We need 100,000 free-running front wheels a year for a toy buggy, two per car. All sizes are from the wheel's axis and its middle plane.

- Axle: a fixed plain steel pin, 2.0 mm in diameter.
- Inboard stop: a 4.4 mm collar, 3.25 mm from the middle plane. Outboard stop: a cap, also 3.25 mm away. From a radius of 1.8 to 3.3 mm it has a groove 0.6 mm deep; the wheel should touch it only inside that. The wheel should keep about 0.5 mm of end float.
- Tyre: a plain rubber band, 35.5 mm inside, 2 mm thick and 2.6 mm wide before it is stretched on. It must not walk off.

A child's push puts 11 N on the wheel; in play it turns at about 600 rpm, dry. The look is a racing wheel with thin spokes. Side slides in the mould are to be avoided.

Because the bore is the bearing, the wheel is nylon, which runs dry on steel. A bore of 2.2 mm over 6 mm of hub sees 11 / (2 x 6) = 0.9 MPa. The hub's length leaves the 0.5 mm of float.

The tyre's seat is 36.5 mm across and stretches the band by 1 mm. Lugs 0.7 mm high at the edges keep it on, with 2.8 mm between them for a 2.6 mm tyre. Full flanges would need slides. So each side has five lugs of 30 degrees, staggered against the other side's, and the mould parts in steps between them.

Five spokes narrow to 1.4 mm at the rim and thin out toward it, with 4 mm blends at the hub. The rim is 4.8 mm wide and 1.2 mm thick.

The gate sits on the hub's outer face at a radius of 2.55 mm, so that its stub runs in the cap's groove.

The part in CadQuery (millimetres):

```python
"""Front wheel."""

import math
import cadquery as cq

DRAFT = 1
EDGE_BREAK = 0.2
MERGE = 0.5
LEAD_IN = 0.3
FRONT_R = 19.75
TYRE_T = 1.5
RIM_W, RIM_T, RIM_BEVEL, LUG_H, LUG_T, LUG_ARC = 4.8, 1.2, 0.15, 0.7, 1, 30
SPOKES, SPOKE_ROOT, SPOKE_TIP, SPOKE_BLEND, SPOKE_DEPTH, SPOKE_TIP_DEPTH, SPOKE_DRAFT = 5, 2.8, 1.4, 4, 4.2, 2.2, 4
HUB_D = 6.4
FRONT_HUB_L = 6
FRONT_PLAY = 0.2
AXLE_D = 2


def tan(degrees):
    return math.tan(math.radians(degrees))


def polar(radius, degrees):
    return radius * math.cos(math.radians(degrees)), radius * math.sin(math.radians(degrees))


def flipped(points):
    return [(x, -y) for x, y in points]


def whole(half):
    """An outline from its right half."""
    return half + [p for p in flipped(half)[::-1] if p[1]]


def revolved(points, arc=360):
    """A profile of (radius, z) points turned about z."""
    return cq.Workplane("XZ").polyline(points).close().revolve(arc, (0, 0, 0), (0, 1, 0))


def spoke_star(reach):
    """Outline of the tapering spokes, blended where they meet."""
    half = 180 / SPOKES
    slope = (SPOKE_ROOT - SPOKE_TIP) / 2 / reach
    x, y = polar(1, half)
    valley = SPOKE_ROOT / 2 / (y + slope * x)
    tip = math.hypot(reach, SPOKE_TIP / 2)
    spread = math.degrees(math.atan2(SPOKE_TIP / 2, reach))
    points = []
    for i in range(SPOKES):
        angle = i * 360 / SPOKES
        points += [polar(tip, angle - spread), polar(tip, angle + spread), polar(valley, angle + half)]
    middle = cq.selectors.BoxSelector((-HUB_D / 2, -HUB_D / 2, -1), (HUB_D / 2, HUB_D / 2, 1))
    return cq.Sketch().polygon([*points, points[0]]).vertices(middle).fillet(SPOKE_BLEND)


def spoked_rim(radius):
    """Rim and five spokes about z; the lugs that keep the tyre on are staggered so that the mould needs no slides."""
    seat = radius - TYRE_T
    inner = seat - RIM_T
    spokes = (
        cq.Workplane("XY")
        .placeSketch(spoke_star(inner + MERGE))
        .extrude(SPOKE_DEPTH / 2 + EDGE_BREAK, taper=SPOKE_DRAFT)
        .mirror("XY", union=True)
        .intersect(revolved(whole([(0, SPOKE_DEPTH / 2), (HUB_D / 2, SPOKE_DEPTH / 2), (seat, SPOKE_TIP_DEPTH / 2)])))
    )
    lug = revolved(
        [(seat - MERGE, RIM_W / 2 - LUG_T), (seat + LUG_H, RIM_W / 2 - LUG_T), (seat + LUG_H, RIM_W / 2), (seat - MERGE, RIM_W / 2)],
        LUG_ARC,
    ).rotate((0, 0, 0), (0, 0, 1), -LUG_ARC / 2)
    low_lug = lug.mirror("XY")
    rim = revolved(
        whole([(inner, 0), (inner + RIM_W / 2 * tan(2 * DRAFT), RIM_W / 2), (seat - RIM_BEVEL, RIM_W / 2), (seat, RIM_W / 2 - LUG_T)])
    ).union(spokes)
    for i in range(SPOKES):
        angle = i * 360 / SPOKES
        rim = rim.union(lug.rotate((0, 0, 0), (0, 0, 1), angle + 180 / SPOKES))
        rim = rim.union(low_lug.rotate((0, 0, 0), (0, 0, 1), angle))
    return rim


hub = cq.Workplane("XY").circle(HUB_D / 2).extrude(FRONT_HUB_L / 2, taper=2).mirror("XY", union=True)
bore = cq.Workplane("XY").circle((AXLE_D + FRONT_PLAY) / 2).extrude(FRONT_HUB_L / 2, both=True)

result = (
    spoked_rim(FRONT_R)
    .union(hub)
    .cut(bore)
    .faces("<Z")
    .edges(cq.selectors.RadiusNthSelector(0))
    .chamfer(LEAD_IN)
)
```
